Each drive wheel of an 80 kg robot needs a carrier that moves 10 mm up and down; 600 a year are needed, alike for left and right. Measured from the wheel's centre, two upright 12 mm shafts stand 40 mm outboard and 76 mm fore and aft, with flanged ball bushings 21 mm across and 57 long, each held by two M4 screws 32 apart; a brake of 84 mm diameter ends 38 mm outboard and takes three M4 screws on a 38 mm radius, with its plug, 9 mm wide, pointing outboard 23 mm above the axle, and beyond the brake the 17 mm axle has flats 12 mm apart, clamped from below by two M6 screws 34 apart. A spring seat with an M5 screw sits midway between the shafts, 55.5 mm above the axle, and brings up to 204 N of spring force, an M8 link hangs in line with the shafts, 52 mm ahead of the axle, the motor's peak reaction is 12 N m, and the skirt is 74.8 mm outboard.

The wheel stands 40 mm inboard of the shafts, so its load tilts the carrier as well as lifting it: about 204 N × 0.04 m = 8.2 N m at full spring. Long bushings in a deep block take that, so I mill the piece from 6061 bar, 26 × 196 × 55 mm.

A recess of 86 mm diameter and 11 mm depth takes the back of the brake. It leaves a 15 mm web, which holds the brake's screws and the axle's flats. The axle's notch is open below, so the finished wheel can be clamped in without threading it through a bore.

The bushings' bores are 21.5 mm. That play lets both bushings settle on their shafts before their screws are tightened, so the pair doesn't bind. The walls beside the bores are 2.25 mm.

An M8 thread on each side of the axle lets one part serve left and right.

CAD program (build123d, mm):

```python
"""Slide. Carries axle and brake on two linear bushings.

The origin lies on the floor, midway between the shafts; x points outboard and z up, and the wheel's centre is at (-40, 0, 82.5).
The front is -y on the side that is on the right as one faces the robot, and +y on the other.
"""

import math
from build123d import *

WHEEL_X = 142
WHEEL_R = 82.5
BEARING_BORE = 17
AXLE_FLATS = 12
BRAKE_D = 84
BRAKE_BACK = 38
BRAKE_SCREW_R, BRAKE_PLUG_R, BRAKE_PLUG_WAY = 38, 23, 16
SLIDE_X = 182
SLIDE_Z = 83
SLIDE = (26, 196, 55)
SLIDE_TOP = SLIDE_Z + SLIDE[2]
WEB = SLIDE_X + SLIDE[0] / 2 - WHEEL_X - BRAKE_BACK  # what the brake's recess leaves; it takes the axle's flats
ROD_Y = 76
BUSHING_PITCH = 32
BUSHING_BORE, SLIDE_THREAD = 21.5, 8.5  # the bushings find their places on the rods before their screws are tightened
CAP_SCREW_Y = 17
CAP_THREAD = 17
LINK_Y = -52
PITCH = {3: 0.5, 4: 0.7, 5: 0.8, 6: 1, 8: 1.25}
CLEAR = {3: 3.4, 4: 4.5, 5: 5.5, 6: 6.6, 8: 9}
HIGH = (Align.CENTER, Align.CENTER, Align.MAX)
X = Vector(1, 0, 0)
Z = Vector(0, 0, 1)
FLIP = Rot(180, 0, 0)
SIDES = (1, -1)


def polar(r, degrees):
    return r * math.cos(math.radians(degrees)), r * math.sin(math.radians(degrees))


def facing(point, way, across=None):
    """A place whose z points this way; on an upright face its y points up."""
    way = Vector(way).normalized()
    return Plane(point, x_dir=across or (X if abs(way.Z) > 0.99 else Z.cross(way)), z_dir=way).location


def ring(r, angles, z=0):
    return [Pos(*polar(r, a), z) for a in angles]


def tapped(places, m, depth):
    """Blind tapped holes; the drill runs three pitches further."""
    with Locations(*places):
        Cylinder(m / 2, depth, align=HIGH, mode=Mode.SUBTRACT)
        Cylinder((m - PITCH[m]) / 2, depth + 3 * PITCH[m], align=HIGH, mode=Mode.SUBTRACT)


def through(places, d, reach=6):
    """Holes through a wall that lies within reach of their places."""
    with Locations(*places):
        Hole(d / 2, reach)


def each(places, offsets):
    return [a * b for a in places for b in offsets]


ROD_SEATS = [Pos(0, s * ROD_Y, 0) for s in SIDES]
BRAKE_HOLES = ring(BRAKE_SCREW_R, (30, 90, 150))
CAP_HOLES = [Pos(0, s * CAP_SCREW_Y, 0) for s in SIDES]
BUSHING_HOLES = [Pos(0, s * BUSHING_PITCH / 2, 0) for s in SIDES]
ON_SLIDE, UNDER_SLIDE, ON_WEB = Pos(0, 0, SLIDE_TOP), Pos(0, 0, SLIDE_Z) * FLIP, facing((SLIDE[0] / 2, 0, WHEEL_R), X)
WEB_MIDDLE = Pos((SLIDE[0] - WEB) / 2, 0, 0)
LINK_HOLES = [Pos(0, s * LINK_Y, 0) * UNDER_SLIDE for s in SIDES]  # one for each side of the robot

with BuildPart() as slide:
    with Locations(ON_SLIDE):
        Box(*SLIDE, align=HIGH)
    with Locations(*each(ROD_SEATS, [ON_SLIDE])):
        CounterSinkHole(BUSHING_BORE / 2, BUSHING_BORE / 2 + 0.5, counter_sink_angle=90)
    with Locations(ON_WEB * Pos(0, 0, -WEB)):
        Cylinder(BRAKE_D / 2 + 1, SLIDE[0], align=HIGH, mode=Mode.SUBTRACT)
    with Locations((0, 0, WHEEL_R + AXLE_FLATS / 2)):
        Box(SLIDE[0], BEARING_BORE + 0.1, 20, align=HIGH, mode=Mode.SUBTRACT)
    through(each([ON_WEB], BRAKE_HOLES), CLEAR[4], WEB)
    through([ON_WEB * Pos(0, BRAKE_PLUG_R)], BRAKE_PLUG_WAY, WEB)
    tapped(each(CAP_HOLES, [WEB_MIDDLE * UNDER_SLIDE]), 6, CAP_THREAD)
    tapped(LINK_HOLES, 8, CAP_THREAD)
    tapped(each(ROD_SEATS, each(BUSHING_HOLES, [ON_SLIDE])), 4, SLIDE_THREAD)
    tapped([ON_SLIDE], 5, SLIDE_THREAD)

result = slide.part
```
